The lid closes the terminal box of a 350 V motor against coolant spray and is opened by electricians with a screwdriver. Take the box's rim as zero. The rim is 98 x 64 mm outside, with 4.4 mm walls and a post in each corner for an M4 x 16 screw, 86 x 52 mm apart. A rubber gasket, 2 mm thick, is glued into the lid and runs round the rim inside the screws. Live studs stand 2 mm above the rim, and the lid is earthed, so leave at least 5 mm of air over them. Up to 24 mm of height is free. It gets warm, near 95 °C. We need 2,000 lids each year.

The lid is die cast in A380 and used as cast, with its screw holes and gasket seat formed in the die.

It is 10 mm high with a 2.5 mm roof, so the inside is 7.5 mm deep and leaves 5.5 mm over the studs. The gasket's seat is 1.6 mm deep. The lid closes metal to metal on the rim, and the 2 mm rubber is squeezed by 20 % however hard the screws are turned.

The gasket passes inside the screws, so their holes lie on the wet side and need no seals of their own. The heads sink into pockets 8 mm wide and 3.2 deep, which keeps them below the top. That leaves 9.2 mm of each M4 x 16 screw in the box. The sides have 1.5° of draft, and the top edge is rounded by 1 mm.

The part in CadQuery (millimetres):

```python
"""Box lid."""

import math
import cadquery as cq

CLEAR = {3: 3.4, 4: 4.5, 5: 5.5}
DIE_DRAFT = 1
DIE_FILLET = 0.6
BOX_L = 98
BOX_W = 64
BOX_R = 4.5
LID_H, LID_EDGE, LID_SCREWS, LID_SINK_D, LID_SINK = 10, 1, (86, 52), 8, 3.2
BOX_WALL = 4.4
BOX_FLOOR = 2.5
POST_R = 6
LID_LIP = 1.2
GASKET_SEAT = 1.6


def slope(degrees):
    return math.tan(math.radians(degrees))


def corners(length, width):
    return [(sx * length / 2, sy * width / 2) for sx in (-1, 1) for sy in (-1, 1)]


def box_opening(inset):
    """The room between the walls and the four corner posts."""
    return (
        cq.Sketch()
        .rect(BOX_L - 2 * (BOX_WALL + inset), BOX_W - 2 * (BOX_WALL + inset))
        .push(corners(*LID_SCREWS))
        .circle(POST_R + inset, mode="s")
        .reset()
        .clean()
        .vertices()
        .fillet(1.5)
    )


def box_room(mouth, floor):
    """What the die's core leaves free inside box or lid, between those two heights."""
    return (
        cq.Workplane("XY")
        .placeSketch(
            box_opening(0).moved(cq.Location(cq.Vector(0, 0, mouth))),
            box_opening(abs(mouth - floor) * slope(1.5 * DIE_DRAFT)).moved(cq.Location(cq.Vector(0, 0, floor))),
        )
        .loft()
        .faces(">Z" if floor > mouth else "<Z")
        .edges()
        .fillet(DIE_FILLET)
    )


def lid_gasket(grow=0):
    """The gasket runs round the rim and inside the four screws."""
    posts = (
        cq.Workplane("XY")
        .pushPoints([(x + math.copysign(POST_R / 2, x), y + math.copysign(POST_R / 2, y)) for x, y in corners(*LID_SCREWS)])
        .rect(2 * (POST_R - grow) + 1, 2 * (POST_R - grow) + 1)
        .extrude(GASKET_SEAT)
        .edges("|Z")
        .fillet(POST_R / 2 + 0.5 - grow)
    )
    return (
        cq.Workplane("XY")
        .rect(BOX_L - 2 * (LID_LIP + 0.15 - grow), BOX_W - 2 * (LID_LIP + 0.15 - grow))
        .extrude(GASKET_SEAT)
        .cut(posts)
    )


lid = (
    cq.Workplane("XY")
    .placeSketch(cq.Sketch().rect(BOX_L, BOX_W).vertices().fillet(BOX_R))
    .extrude(LID_H, taper=1.5 * DIE_DRAFT)
    .faces(">Z")
    .edges()
    .fillet(LID_EDGE)
    .cut(box_room(0, LID_H - BOX_FLOOR))
    .cut(lid_gasket(0.15))
)

screw_hole = (
    cq.Workplane("XZ")
    .polyline([
        (0, 0),
        (CLEAR[4] / 2, 0),
        (CLEAR[4] / 2 + 0.2, LID_H - LID_SINK),
        (LID_SINK_D / 2 - 0.25, LID_H - LID_SINK),
        (LID_SINK_D / 2, LID_H),
        (0, LID_H),
    ])
    .close()
    .revolve(360, (0, 0, 0), (0, 1, 0))
)
for x, y in corners(*LID_SCREWS):
    lid = lid.cut(screw_hole.translate((x, y, 0)))

result = lid
```
